- What it does: keeps the two liners of a folding knife parallel at the tail, and anchors a cord.
- Datum: pivot axis at mid-thickness; X to the tail, Y to the spine.
- Between the liners at the pivot: a 2.5 mm tang with 0.5 mm of air on each side.
- Liners: Y ±9.5. Their tail slants at 40° from (63, 9.5) to a 3.7 mm round about (75.5, -5.8).
- Two 3.175 mm sleeves, at (61, 5.6) and (75.5, -5.8), must stay fixed in it.
- One liner carries a spring leaf along the belly, which must be clamped from about X 71.5 back.
- The folded blade's edge curves from (41, 3.75) to its point at (69, -5.25), radius 48. Keep 1 mm clear; the point can shift by 0.5.
- Cord: 4 mm, doubled, tugged by hand.
- Room: X up to 85, Y within ±12.
- Wet use. 2,000 a year; no dies.

The thickness matters most: 2.5 + 2 x 0.5 = 3.5 mm, milled from 304 stainless plate, so that the liners run parallel. The outline is laser-cut first, which needs no die.

The inner edge follows the blade's curve, 1.9 mm away at the nearest, and so still clears it by more than 1 mm when the point shifts. A leg from X 71.5 to 79.2 runs down to the belly and clamps the leaf's root.

At the top rear the liners slant away, and I leave the spacer's corner standing there. It holds a three-cornered eye with 2 mm rims, almost wholly outside the liners. A 6.5 mm circle fits in it, and the long side gives room for the doubled cord. All outer and eye edges have a 0.2 mm chamfer to spare the cord.

The sleeve holes are 3.145 mm, a press fit of 0.03.

CAD program (CadQuery, mm):

```python
"""Backspacer."""

from math import radians, tan
import cadquery as cq

LENGTH, HEIGHT = 91, 19
TOP = HEIGHT / 2
NOSE_X = -11.8
CORNER_R = 2
TAIL_X, TAIL_R, TAIL_ANGLE = NOSE_X + LENGTH, 3.7, 40
SCREWS = [(61, 5.6), (TAIL_X - TAIL_R, TAIL_R - TOP)]
TANG = 2.5
GAP = 0.5
SPACER = TANG + 2 * GAP
INNER = SPACER / 2
BREAK = 0.2
SLEEVE_HOLE = 3.145
SPACER_FROM, SPACER_R = 54, 3
SPACER_INSIDE = [(SPACER_FROM, 4, 1.5), (62, 1.3, 6), (71.5, -3.5, 4), (71.5, -TOP, 1)]
EYE_R, EYE_RIM, EYE_L = 1.6, 2, 6.3


def rounded(corners):
    """A plate through corners (x, y, radius)."""
    plate = cq.Workplane("XY").polyline([c[:2] for c in corners]).close().extrude(INNER, both=True)
    for x, y, r in corners:
        if r:
            plate = plate.edges("|Z").edges(cq.selectors.NearestToPointSelector((x, y, 0))).fillet(r)
    return plate


def spacer_outline():
    return rounded([(TAIL_X, -TOP, TAIL_R), (TAIL_X, TOP, SPACER_R), (SPACER_FROM, TOP, CORNER_R), *SPACER_INSIDE])


def spacer_eye():
    x, y = TAIL_X - EYE_RIM - EYE_R, TOP - EYE_RIM - EYE_R
    return (
        cq.Workplane("XY")
        .polyline([(x, y), (x - EYE_L, y), (x, y - EYE_L * tan(radians(TAIL_ANGLE)))])
        .close()
        .offset2D(EYE_R)
        .extrude(INNER, both=True)
    )


result = (
    spacer_outline()
    .cut(spacer_eye())
    .faces("|Z")
    .edges()
    .chamfer(BREAK)
    .faces(">Z")
    .workplane(origin=(0, 0, 0))
    .pushPoints(SCREWS)
    .hole(SLEEVE_HOLE)
)
```
